A screw pulls this nut to close a prosthetic finger. Datum: the axis of the link's pin, with the finger straight; all distances are to the rear, along the screw.

- Screw: stainless, M4, 0.7 lead. Its front end is at 15.5 and its thrust bearing at 33.5.
- Guide: a plain 7 mm bore in bare 7075 aluminium.
- Travel: 12.7 rearward to close.
- Link: 2.28 thick, its eye 4.8 across, on a cross pin 2 mm in diameter and 6 long, ends chamfered 0.2. When a knock folds the finger, the pin must run back 12.7 while the nut stands still.
- Stop: a 2 mm pin, centred at 14.5, rises square to the link's pin to within 2 of the axis. The nut must meet it when the finger is straight.

The pull is 550 N rated and 780 N at worst. Some grease, no seal. 600 a year.

Phosphor bronze runs well on a stainless screw and in a plain bore, so one turned plunger is both nut and slide. The bore must be hard-anodised for this, to 7 mm over the coating: bare aluminium wears, and corrodes against bronze when wet. It is 6.95 mm in diameter and 22.7 mm long. Its tail ends 20.4 mm behind the pin, which leaves 0.4 mm to the bearing when the finger is fully closed.

The rear is tapped M4, with 4.9 mm of full thread, or seven turns. The front is forked 2.5 mm wide for the link. At the pin each cheek bears on 1.55 mm: 550 / (2 × 2 × 1.55) = 89 MPa.

A cross slot 2.05 mm wide gives the pin 12.8 mm of free run. Behind the pin the fork widens to 3.7 mm. Alone that would foul the 4 mm screw, but where the two slots cross, the screw passes and the cheeks stay thick. The fork's rear end, 15.5 mm back, lands on the stop pin.

A stop pin that rises to within 2 mm of the axis meets the link's eye after 12.4 mm, 0.3 mm short of the full run, whether the finger is closed or folded. No shape of the nut avoids this, so the stop pin is to be 0.5 mm shorter. Its tip then stays 2.5 mm from the axis, clear of the eye's 2.4 mm radius, and the nut, 3.47 mm in radius, still meets it.

Both the hard-anodising of the bore and the shortening of the stop pin are asked of the guide's designer. The model, in build123d, is of the nut alone:

```python
"""Drive nut.

The origin is on the axis of the link's pin, which lies along Y; the stop pin lies along X.
Z runs forward along the screw, so distances to the rear are negative here.
"""

from build123d import *

EDGE = 0.3  # lead-in chamfer
PIN_D = 2
SCREW_D = 4
NUT_D, NUT_L, NUT_NOSE, NUT_THREAD, NUT_SLOT, NUT_SLOT_L = 7, 22.7, 2.3, 7.4, 2.5, 17.8
NUT_ROOM, NUT_ROOM_FROM = 3.7, -1.2  # the fork widens for the screw only behind the pin, which bears on 1.55 of each cheek, at 90 MPa under the rated load
FOLD, FOLD_SLOT = 12.8, PIN_D + 0.05  # the link's pin runs back in the nut when a knock folds the finger


def rod(at, way, d, length, mode=Mode.ADD):
    add(Solid.make_cylinder(d / 2, length, Plane(origin=at, z_dir=way)), mode=mode)


def bore(at, way, d, depth):
    rod(at, way, d, depth, Mode.SUBTRACT)


def outline(points, radius=0.0, plane=Plane.XY):
    """A polygon, with rounded corners if a radius is given."""
    clockwise = sum((b[0] - a[0]) * (b[1] + a[1]) for a, b in zip(points, [*points[1:], points[0]])) > 0
    with BuildSketch(plane) as flat:
        Polygon(*(points[::-1] if clockwise else points), align=None)
        if radius:
            fillet(flat.vertices(), radius)
    return flat.sketch


def half_section(points):
    """What is revolved about Z, from (diameter, z) points."""
    return outline([(d / 2, z) for d, z in points], plane=Plane.XZ)


NUT_OUTSIDE = [(NUT_D - 0.65, NUT_NOSE), (NUT_D - 0.05, NUT_NOSE - EDGE), (NUT_D - 0.05, NUT_NOSE - NUT_L + EDGE), (NUT_D - 0.65, NUT_NOSE - NUT_L)]


def nut_slot(width, front, rear, across):
    """A slot along the nut with round ends, as seen from across."""
    with BuildSketch(Plane(origin=(0, 0, (front + rear) / 2), x_dir=(0, 0, 1), z_dir=across)) as slot:
        SlotOverall(front - rear, width)
    return slot.sketch


def nut_pin_slot():
    return nut_slot(FOLD_SLOT, FOLD_SLOT / 2, -FOLD - FOLD_SLOT / 2, (0, 1, 0))


def nut_fork():
    return nut_slot(NUT_SLOT, NUT_NOSE + NUT_SLOT, NUT_ROOM_FROM - NUT_SLOT, (1, 0, 0))


def nut_room():
    """The screw's end runs where this crosses the pin's slot."""
    return nut_slot(NUT_ROOM, NUT_ROOM_FROM, NUT_NOSE - NUT_SLOT_L, (1, 0, 0))


with BuildPart() as nut:
    revolve(half_section([(0, NUT_NOSE), *NUT_OUTSIDE, (0, NUT_NOSE - NUT_L)]), Axis.Z)
    bore((0, 0, NUT_NOSE - NUT_L), (0, 0, 1), SCREW_D, NUT_THREAD)
    for slot in (nut_room(), nut_fork(), nut_pin_slot()):
        extrude(slot, NUT_D, both=True, mode=Mode.SUBTRACT)

result = nut.part
```
